Four corner posts hold up the clear hood over a conveyor's loading point. The hood frame is 315 mm high, and its outside must be flat for 3 mm clear panels, fixed by M5 screws at mid-height and 135 mm above and below it.

Horizontal bars, 20 × 20 mm, meet each post on two neighbouring faces at the top, and at the bottom too, except that the open loading side has no lower bar. One post should serve all four corners. Their centre lines are 10 mm from the frame's upper and lower ends. Each bar has an M5 thread in the centre of its end, and its button-head screw (head 9.5 mm, 3 mm key) should do the joining, with no brackets in view.

A post carries about 5 N of roof. A 100 N push on the hood puts 25 N sideways on each post, 295 mm above its lower joint. Dry hall, 400 posts a year.

Hidden joints and panel screws both call for slots, so the post is 20 × 20 slotted profile in 6063, bought anodised and sawn to 315 mm. It matches the bars' width, which keeps the outside flat for the panels.

Each bar's screw sits with its head inside the post's slot. To tighten it, the key must come through from the other side, so I drill 4.5 mm holes right through, 10 mm from each end and in both directions. They pass a 3 mm key but not the head.

Nuts in the outer slots take the panel screws wherever they fall, with no further drilling.

25 N × 295 mm is 7,400 N mm. Divided by about 750 mm³ that gives 10 MPa, so the small profile is ample.

The part in OpenSCAD (millimetres):

```openscad
// Hood post.

$fn = 96;

eps = 0.01;
SLOT_6 = [[3.1, -eps], [3.1, 1.8], [5.5, 1.8], [5.5, 3.4], [2.8, 6.1]];  // 20-series T-slot
CORE_6 = 4.2;
HOOD_H = 315;
HOOD_BAR = 20;
HALF_H = (HOOD_H - HOOD_BAR) / 2;  // to the bars' centre lines
KEY_HOLE = 4.5;
SIDES = [-1, 1];

// A T-slot or its nut, under a face along x.
module tee(half) {
    polygon(concat(
        [for (p = half) [p[0], -p[1]]],
        [for (i = [len(half) - 1 : -1 : 0]) [-half[i][0], -half[i][1]]]
    ));
}

module square_section(size, half_slot, core) {
    difference() {
        offset(r = 1.5) square(size - 2 * 1.5, center = true);
        for (a = [0 : 90 : 270])
            rotate(a) translate([0, size / 2]) tee(half_slot);
        circle(d = core);
    }
}

module hood_section() {
    square_section(HOOD_BAR, SLOT_6, CORE_6);
}

module post() {
    difference() {
        linear_extrude(HOOD_H, center = true) hood_section();
        for (s = SIDES, way = [[0, 90, 0], [90, 0, 0]])
            translate([0, 0, s * HALF_H])
                rotate(way)
                    cylinder(d = KEY_HOLE, h = 2 * HOOD_BAR, center = true);
    }
}

post();
```
